A surgical robot's arm hangs from a vertical pivot through a round bend block, which carries a tilt drive. Block and drive need one smooth skin.

Datum: centre of the block's top face, z up.
- Block: ø89.8 down to z = −53. Below that, its round end stays within 45 mm of the point where the two axes cross, z = −52.6. The skin goes on from below.
- Drive: ø88, on an axis through that point, forward and 26° down. It enters from the front after the skin is on.
- Next skin: ø94, starts 89.5 mm along the drive's axis and turns ±45°.
- A collar turns just above z = 0.
- Four M4 screws, heads ø7, lie parallel to the drive's axis on a 74 mm circle at 45°. They are tightened from behind with the skin on.
- Light knocks, disinfectant.
- 160 a year.

The skin is a hollow bend that has to slip over a block and then admit a drive from another direction. A moulded one would need cores that meet inside the bend, which 160 a year doesn't repay. I print it in PA12 powder and paint it.

Two round legs, ø94 outside with a 1.8 mm wall, follow the two axes. They meet in a mitre inside the bend and in a ball outside it, so the bend itself has no pocket to clean. The outside matches the neighbouring skin. The ø90.4 bore leaves 0.3 mm round the block for adhesive and 1.2 mm round the drive. A ø90 bore, with a 2 mm wall, would be too tight for a print: at ±0.3 mm it can come out at ø89.7, 0.1 mm smaller than the block. At ø90.4 the same spread leaves 0.15 to 0.45 mm round the block, where the skin is shimmed central while the adhesive sets.

The lower two screws are reached through 8.5 mm holes, which pass their 7 mm heads. The upper two come out only 4 to 5 mm below the top rim, where a round hole would break through. There I open notches of the same width to the rim.

Behind these four openings wells slope down to the screws' seats, 14 mm deep at the lower two and 41 mm at the upper two, and disinfectant would stand in them if they stayed open. So once the screws are tight, I close each opening with silicone sealant over a foam backing, flush with the skin and no higher than the rim, since the collar turns just above. It can be cut out again to reach the screws.

The part in build123d (millimetres):

```python
"""Elbow cover."""

from collections import namedtuple
from math import cos, radians, sin, tan
from types import SimpleNamespace as Sizes
from build123d import *

YP = (0, 1, 0)
UP = (0, 0, 1)
DOWN = (0, 0, -1)
CUT = Mode.SUBTRACT
CAP = "ISO4762"
Bolts = namedtuple("Bolts", "kind m length way seats")


def polar(r, angle):
    return r * cos(radians(angle)), r * sin(radians(angle))


def ring(d, count, z, start=0):
    return [(*polar(d / 2, start + 360 * k / count), z) for k in range(count)]


def both(v, middle=0):
    return middle - v, middle + v


def spot(frame, point=(0, 0, 0)):
    return tuple((frame * Pos(*point)).position)


def heading(frame, way):
    return tuple(Vector(spot(frame, way)) - frame.position)


def moved(bolts, frame):
    return bolts._replace(way=heading(frame, bolts.way), seats=[spot(frame, p) for p in bolts.seats])


ARM_DRIVE = Sizes(name="Arm", od=88, length=96, ratio=100, flange=84, flange_t=7, body=64, depth=28.5, out_z=20, out_d=54, quill=24, quill_bore=19, in_d=32, in_z=-35.5,
                  stator=60, stack=10, stack_z=-40, winding=4.5, gap_d=43, rotor_bore=33, neck_z=-52, web_z=-56, web=9, tail=15, tail_bore=11, bearing=(15, 28, 7),
                  brake_d=54, brake_h=14, room=66, tube=10,
                  mount=Bolts(CAP, 3, 16, UP, ring(74, 6, 7)), outlet=Bolts(CAP, 3, 5, UP, ring(40, 6, 20)), inlet=Bolts(CAP, 3, 20, DOWN, ring(25.5, 3, -52)),
                  stack_bolts=Bolts(CAP, 3, 30, DOWN, ring(48, 3, -86.6)))
CENTRE_AHEAD, CENTRE_Z, ELBOW_Z = 745, 862, 1278
CLEARANCE_SLOPE = 26
CLEARANCE_FACE = 720
CLEARANCE_DRIVE_AT = Pos(CLEARANCE_FACE + ARM_DRIVE.out_z, 0, 0) * Rot(0, -90, 0) * Rot(0, 0, 90)
ARM_PLANE = Pos(-CENTRE_AHEAD, 0, CENTRE_Z - ELBOW_Z) * Rot(90, 0, 0)  # seen from the elbow
ELBOW_DRIVE_AT = ARM_PLANE * Rot(0, 0, CLEARANCE_SLOPE) * CLEARANCE_DRIVE_AT
TAIL_BOLTS = Bolts(CAP, 4, 16, DOWN, ring(74, 4, -ARM_DRIVE.length - 8, 45))
SHELL_D = 94
SHELL_WALL = 1.8  # the bore is 0.6 wider than the block, since a print can come out 0.3 too small
ELBOW_CORNER = (0, 0, CENTRE_Z - ELBOW_Z + CENTRE_AHEAD * tan(radians(CLEARANCE_SLOPE)))  # where the drive's axis meets the vertical pivot's


def slab(outline, z0, z1, r=0, plane=Plane.XY, mode=Mode.ADD):
    """Extrudes an outline from z0 to z1. A corner's third number is its radius; r serves the others."""
    with BuildSketch(plane.offset(z0)) as sketch:
        Polygon(*[p[:2] for p in outline], align=None)
        for x, y, radius in [(*p, r)[:3] for p in outline]:
            if radius:
                fillet(sketch.vertices().sort_by_distance((x, y, 0))[0], radius)
    return extrude(sketch.sketch, amount=z1 - z0, dir=plane.z_dir, mode=mode)


def corners(xs, ys):
    return [(xs[0], ys[0]), (xs[1], ys[0]), (xs[1], ys[1]), (xs[0], ys[1])]


def rod(d, start, end, at=(0, 0, 0), way=UP, mode=Mode.ADD):
    """A cylinder from start to end along way, at one point or at each of a list."""
    points = at if isinstance(at, list) else [at]
    return add([Solid.make_cylinder(d / 2, abs(end - start), Plane(origin=Vector(*p) + Vector(way) * min(start, end), z_dir=way)) for p in points], mode=mode)


def bore(d, start, end, at=(0, 0, 0), way=UP):
    return rod(d, start, end, at, way, CUT)


ahead = Vector(heading(ELBOW_DRIVE_AT, UP))
legs = [(Vector(UP), -ELBOW_CORNER[2]), (ahead, (ELBOW_DRIVE_AT.position - Vector(ELBOW_CORNER)).length)]

def solid(d):
    """Two round legs that meet in a mitre inside the bend, and in a ball outside it."""
    pieces = []
    for (way, length), (other, _) in zip(legs, reversed(legs)):
        leg = Solid.make_cylinder(d / 2, length, Plane(origin=ELBOW_CORNER, x_dir=YP, z_dir=way))
        pieces.append(leg.split(Plane(origin=ELBOW_CORNER, z_dir=way - other)))
    half_disc = Plane(origin=ELBOW_CORNER, x_dir=YP, z_dir=DOWN) * Face(Wire([Edge.make_circle(d / 2, start_angle=0, end_angle=180), Edge.make_line((-d / 2, 0), (d / 2, 0))]))
    return pieces[0].fuse(Solid.revolve(half_disc, 90 - CLEARANCE_SLOPE, Axis(ELBOW_CORNER, YP)), pieces[1])

outside, inside = solid(SHELL_D), solid(SHELL_D - 2 * SHELL_WALL)
with BuildPart() as cover:  # one skin over the block and the tilt drive, whose screws are reached through it
    add(outside)
    add(inside, mode=CUT)
    tail = moved(TAIL_BOLTS, ELBOW_DRIVE_AT)
    bore(8.5, 0, 70, sorted(tail.seats, key=lambda seat: seat[2])[:2], tail.way)  # silicone closes all four openings once the screws are tight
    for x, y, z in (seat for seat in TAIL_BOLTS.seats if seat[0] > 0):  # the upper two are notches in its rim
        slab(corners((x - 4.25, x + 40), both(4.25, y)), z - 70, z, 4.2, Plane(ELBOW_DRIVE_AT), CUT)

result = cover.part
```
